- Outer bone of a robot's thumb, which steadies objects against the fingers.
- It turns through 75° on a servo. Datum: the shaft's axis along y, with the servo's middle at y = 0; the bone points along −z.
- The servo's nose is 13 mm wide and has a radius of 8 mm round the shaft.
- Its steel lever lies at y = −6.8 to −8.8, points along −z, is 22 mm long between the centres of its round ends, and tapers from 4.5 to 2.5 mm radius. There is an M2.5 thread in the shaft's end.
- A rubber pad, 9 × 18 mm, will be bonded to the gripping side near the end.
- To meet the fingers, the bone should end 45 to 60 mm from the shaft.
- Peak torque 2.5 N m.
- Touched by people, used indoors.
- 80 pieces a year.

With only a thin lever to hold on to, the bone is built like a knife's handle on its tang. A closed slot in the solid part slides over the steel lever, and one screw through the side keeps it on. The torque passes into the nylon along the lever's edges, roughly 2.5 / 0.022 = 114 N at each end, and the screw doesn't carry it.

Beside the servo's nose only one cheek remains, 3.2 mm thick, with the lever sunk 2 mm into it. The solid part begins 9 mm from the shaft and so clears the nose by 1 mm.

The bone tapers from 19 to 14 mm and ends 52 mm from the shaft, where the peak torque gives 2.5 / 0.052 = 48 N. It is 16.5 mm wide. Edges rounded by 2.5 mm are kind to hands and leave 11.5 mm of flat for the 9 mm pad.

PA12 powder printing forms the closed slot without any tool.

The part in CadQuery (millimetres):

```python
"""Thumb tip."""

import math
import cadquery as cq

CLEARANCE_HOLE = {2.5: 2.9, 3: 3.4, 4: 4.5, 5: 5.5, 6: 6.6, 8: 9}  # ISO 273, medium
RELIEF = 0.2  # play on each side of the lever in its slot

SERVO_HALF = 6.5
SERVO_NOSE = 8
FINGER_SIDE = -10
FINGER_GAP = 0.3
HORN, HORN_ROOT, HORN_TIP, HORN_SHEET = 22, 4.5, 2.5, 2  # the steel lever on the servo's shaft
HORN_FACE = -SERVO_HALF - FINGER_GAP - HORN_SHEET
THUMB_TIP = (9.5, 7, 45)


def front_plane(y):
    """A plane across y; its sketch axes are x and z, and it looks toward -y."""
    return cq.Workplane("XZ", origin=(0, y, 0))


def lozenge(plane, root, tip, length):
    """The outline of a belt laid round a root circle at the origin and a tip circle below it."""
    sine = (root - tip) / length
    cosine = math.sqrt(1 - sine**2)
    return (
        plane.moveTo(root * cosine, -root * sine)
        .threePointArc((0, root), (-root * cosine, -root * sine))
        .lineTo(-tip * cosine, -length - tip * sine)
        .threePointArc((0, -length - tip), (tip * cosine, -length - tip * sine))
        .close()
    )


def finger_blank(root, tip, length, edge):
    """A tapering finger bone with round ends and blended edges."""
    return (
        lozenge(front_plane(SERVO_HALF), root, tip, length)
        .extrude(SERVO_HALF - FINGER_SIDE)
        .faces("|Y")
        .edges()
        .fillet(edge)
    )


def servo_cheek(part):
    """Leaves one cheek beside the servo's nose. The bone slides on the horn as a handle on its tang, and one screw keeps it."""
    nose = (
        front_plane(-SERVO_HALF - FINGER_GAP)
        .moveTo(0, (12 - SERVO_NOSE - 1) / 2)
        .rect(24, 12 + SERVO_NOSE + 1)
        .extrude(-20)
    )
    horn = lozenge(front_plane(HORN_FACE), HORN_ROOT + RELIEF, HORN_TIP + RELIEF, HORN).extrude(
        -HORN_SHEET - FINGER_GAP
    )
    entry = front_plane(HORN_FACE).moveTo(0, 6).rect(2 * (HORN_ROOT + FINGER_GAP), 12).extrude(-HORN_SHEET)
    screw = front_plane(0).circle(CLEARANCE_HOLE[2.5] / 2).extrude(20)
    return part.cut(nose).cut(horn).cut(entry).cut(screw)


result = servo_cheek(finger_blank(*THUMB_TIP, 2.5))
```
